Mounting base for the inversion drive of an ankle trainer. Datum: the drive's shaft axis; y runs along the support tube.

- The drive's pad, 54 (x) x 56 (y) mm, lies on top, with four M5 threads at x = ±17, y = ±16.
- Two stainless uprights, 50 wide and centred on x = 13, stand on it at y = -103 to -93.5 and y = 36 to 48.7. They carry the tubes.
- The shaft's end reaches down into this part with a stop dog, 6.5 thick, from 0.5 to 7 below the pad's face: core radius 12, lobes to radius 16.5. The gap between its lobes spans 54 degrees each side of +x. The dog must be stopped at -32 and +47 degrees, at 26 N m.
- An M6 hand screw, set for the left or right foot, must reach the dog from 17 degrees either side of -x. Its shoulder seats 30 from the axis.
- The foot's push loads the pad with 121 N m about x.
- Covers leave room from x = -31.6 to 55 and y = -103.6 to 53.6.
- 100 a year.

The hand screws enter through the edge, so they set the thickness. In 9.53 mm plate an M6 thread at mid-thickness keeps 1.8 mm of steel above and below. 304 welds to the stainless uprights.

The outline is laser cut, 155 mm long. Toward y = -103 it narrows to 56, which leaves 3 mm on either side of that end's upright for the weld. On the -x side a blunt nose gives each hand screw a flat seat, square to its axis.

The dog turns in a 34 mm window cut through the plate. One tooth, from -7 to +22 degrees, reaches in to radius 13.7. Its 29 degrees are the 108 of the gap between the lobes, less the 79 of travel. The lobe bears on it over 2.8 x 6.5 mm: 26 N m at 15 mm is 1.7 kN, or 95 MPa. The tooth's roots are relieved so that the lobes meet flat flanks.

Four countersunk M5 come up from below. If the pad tips on its edge, the far pair takes about 1.3 kN each. These holes and the two threads are drilled in a jig.

CAD program (CadQuery, mm):

```python
"""Yoke floor."""

import math
import cadquery as cq

TUBE_Y = -54  # support tube's axis, measured across it
ANKLE = (-172, -41, 216)  # the ankle: along the tube, across it from the same zero as TUBE_Y, above it
WORK_RANGES = ((-30, 45), (-30, 40), (-30, 30))
OVERRUN = 2
RANGES = [(low - OVERRUN, high + OVERRUN) for low, high in WORK_RANGES]
CLEAR = {3: 3.4, 4: 4.5, 5: 5.5, 6: 6.6, 8: 8.5, 10: 11}
CSK = 2.24  # head of ISO 10642, in diameters
MOUNT_SCREWS = [(x, y) for x in (-17, 17) for y in (-16, 16)]
DOG_R = 12
DOG_TIP = 16.5
DOG_GAP = 54
DOG_ROOT = 1.7
DOG_PLAY = 0.5
DOG_RELIEF = 3.6
YOKE_X, YOKE_Y, YOKE_WAIST, YOKE_W, YOKE_T = (-26.5, 45), (-103, 52), -36, 50, 9.53
TUBE_X = ANKLE[1] - TUBE_Y  # the tubes' axis from the middle of the drive
SIDE_STOP_ANGLE, SIDE_STOP_SEAT, YOKE_NOSE = 17, 30, -30.5


def both_sides(half):
    """Corners of an outline that is symmetric about x, from those on its +y side."""
    return half + [(x, -y) for x, y in half[::-1] if y]


def polar(r, angle):
    return r * math.cos(math.radians(angle)), r * math.sin(math.radians(angle))


def dog_window(swing):
    """The opening in which a stop dog turns: its lobes meet the flanks of one tooth, whose roots are relieved."""
    low, high = swing[1] - DOG_GAP + 0.1, swing[0] + DOG_GAP - 0.1
    middle = (low + high) / 2
    root, tip = DOG_R + DOG_ROOT, DOG_TIP + DOG_PLAY
    relief = math.degrees(math.atan2(DOG_RELIEF / 2, tip))  # from a flank to the middle of its relief
    relief_tip = math.hypot(tip, DOG_RELIEF / 2) + DOG_RELIEF / 2
    return (
        cq.Workplane("XY")
        .moveTo(*polar(root, high))
        .lineTo(*polar(tip, high))
        .threePointArc(polar(relief_tip, high + relief), polar(tip, high + 2 * relief))
        .threePointArc(polar(tip, middle + 180), polar(tip, low - 2 * relief))
        .threePointArc(polar(relief_tip, low - relief), polar(tip, low))
        .lineTo(*polar(root, low))
        .threePointArc(polar(root, middle), polar(root, high))
        .close()
    )


def side_seat(x):
    """Where the side stop's seat crosses x."""
    angle = math.radians(SIDE_STOP_ANGLE)
    return (SIDE_STOP_SEAT + x * math.cos(angle)) / math.sin(angle)


YOKE_OUTLINE = [(TUBE_X - YOKE_W / 2 - 3, YOKE_Y[0]), (TUBE_X + YOKE_W / 2 + 3, YOKE_Y[0]), (YOKE_X[1], YOKE_WAIST), (YOKE_X[1], YOKE_Y[1]), (YOKE_X[0], YOKE_Y[1]),
                *both_sides([(x, side_seat(x)) for x in (YOKE_X[0], YOKE_NOSE)]), (YOKE_X[0], YOKE_WAIST)]
SIDE_STOP_DEEP, SIDE_STOP_MOUTH = SIDE_STOP_SEAT - DOG_TIP + 1, 2  # the hole's mouth clears the thread's run-out

# A plate for a gear unit's pad, which lies on its top; the screws' heads are underneath
floor = (
    cq.Workplane("XY")
    .polyline(YOKE_OUTLINE)
    .close()
    .extrude(YOKE_T)
    .edges("|Z").edges("<Y").fillet(3)
    .edges("|Z").edges(">Y").fillet(4)
    .cut(dog_window(RANGES[0]).extrude(YOKE_T))
    .faces("<Z")
    .workplane(origin=(0, 0, 0))
    .pushPoints(MOUNT_SCREWS)
    .cskHole(CLEAR[5], CSK * 5, 90)
)

# on the yoke's floor: right foot, left foot
for side in (1, -1):
    x, y = polar(-1, side * SIDE_STOP_ANGLE)
    seat = cq.Plane(origin=(SIDE_STOP_SEAT * x, SIDE_STOP_SEAT * y, YOKE_T / 2), xDir=(-y, x, 0), normal=(x, y, 0))
    floor = floor.copyWorkplane(cq.Workplane(seat)).cboreHole(6, 6.2, SIDE_STOP_MOUTH, SIDE_STOP_DEEP)  # M6

result = floor
```
